One bearing housing on each driven wheel is open on both sides, because the shaft goes on through. Its outer cover is your part, 200 a year.

Axial positions are from the housing's end face, outward.
- A 0.5 gasket lies on that face. The housing is 209 across with a 160 bore.
- The bearing's outer ring lies 10 inside. The cover limits its movement but must clear it by 0.25.
- The shaft is 80 in diameter from just inside the face. A seal 80 x 100 x 10 runs on it.
- Three M10 x 80 socket screws on a 186 circle pass through the 60 housing and should just fill a 12 mm tapped plate behind it.
- Grease enters here through an M8 x 1 nipple.
- A gearbox may stand 64 away.

Side load from the wheel: 8 kN. Dusty.

Everything is concentric, so this is a lathe part, in S235. The spigot is 159.9 across and 10.25 long, which with the gasket ends 0.25 short of the bearing. It is bored to 145, so it meets only the outer ring and leaves room for grease.

The seal's seat is bored to 100 from the bearing side, with a shoulder outside it. The shoulder's opening is 84, giving the 80 shaft 2 mm all round.

The screws' length sets the flange. Their heads must sit 7.5 above the cover's face: 7.5 + 0.5 + 60 + 12 = 80. So the flange is 17.5 thick, with 10 deep counterbores that hide the heads.

A 156 boss adds 4 mm inside the screws, so that the shoulder outside the seal is 6 thick, not 2. The nipple's hole, 62 from the axis, opens beside the seal into the grease space. The whole cover stands 22 out from the housing.

CAD program (CadQuery, mm):

```python
"""Through cover. z counts outward from its face on the gasket, 0.5 outside the housing's end face."""

from math import cos, radians, sin
import cadquery as cq

LEAD_IN = 1
BEARING_D = 160
BEARING_W = 40
BOX_D = 210
BOX_W = 60
COVER_PCD, COVER_SCREWS, COVER_HOLE, COVER_SINK_D, COVER_SINK = 186, 3, 11, 18, 10
COVER_T, BOSS_D, BOSS_H, COVER_EDGE = 17.5, 156, 4, 3
GASKET_T, RING_PLAY = 0.5, 0.25  # the cover seats on its gasket, clear of the outer ring
SPIGOT_D, SPIGOT_BORE, SPIGOT_L = BEARING_D - 0.1, 145, (BOX_W - BEARING_W) / 2
THROUGH_RECESS = 5.5
NIPPLE_R, NIPPLE_ANGLE = 62, 60
SEAL_LIP_PLAY = 4
STUB_D = 80
STUB_SEAL = (80, 100, 10)


def ring_of(pcd, count, start=0):
    return [(pcd / 2 * cos(radians(start + 360 * k / count)), pcd / 2 * sin(radians(start + 360 * k / count))) for k in range(count)]


COVER_H, OUTER_SPIGOT = COVER_T + BOSS_H, SPIGOT_L + GASKET_T - RING_PLAY
NIPPLE_AT = ring_of(2 * NIPPLE_R, 1, NIPPLE_ANGLE)[0]
COVER_FRONT = [(BOSS_D / 2 - LEAD_IN, COVER_H), (BOSS_D / 2, COVER_H - LEAD_IN), (BOSS_D / 2, COVER_T), (BOX_D / 2 - COVER_EDGE, COVER_T), (BOX_D / 2, COVER_T - COVER_EDGE)]
COVER_BACK = [(BOX_D / 2, 0), (SPIGOT_D / 2, 0), (SPIGOT_D / 2, LEAD_IN - OUTER_SPIGOT), (SPIGOT_D / 2 - LEAD_IN, -OUTER_SPIGOT)]
THROUGH_INSIDE = [(SPIGOT_BORE / 2, -OUTER_SPIGOT), (SPIGOT_BORE / 2, THROUGH_RECESS), (STUB_SEAL[1] / 2 + LEAD_IN, THROUGH_RECESS), (STUB_SEAL[1] / 2, THROUGH_RECESS + LEAD_IN),
                  (STUB_SEAL[1] / 2, THROUGH_RECESS + STUB_SEAL[2]), ((STUB_D + SEAL_LIP_PLAY) / 2, THROUGH_RECESS + STUB_SEAL[2]), ((STUB_D + SEAL_LIP_PLAY) / 2, COVER_H)]

result = (
    cq.Workplane("XZ")
    .polyline([*COVER_FRONT, *COVER_BACK, *THROUGH_INSIDE])
    .close()
    .revolve(360, (0, 0, 0), (0, 1, 0))
    .copyWorkplane(cq.Workplane("XY", origin=(0, 0, COVER_T)))
    .pushPoints(ring_of(COVER_PCD, COVER_SCREWS))
    .cboreHole(COVER_HOLE, COVER_SINK_D, COVER_SINK)
    .copyWorkplane(cq.Workplane("XY", origin=(0, 0, COVER_H)))
    .pushPoints([NIPPLE_AT])
    .hole(8)  # M8 x 1
)
```
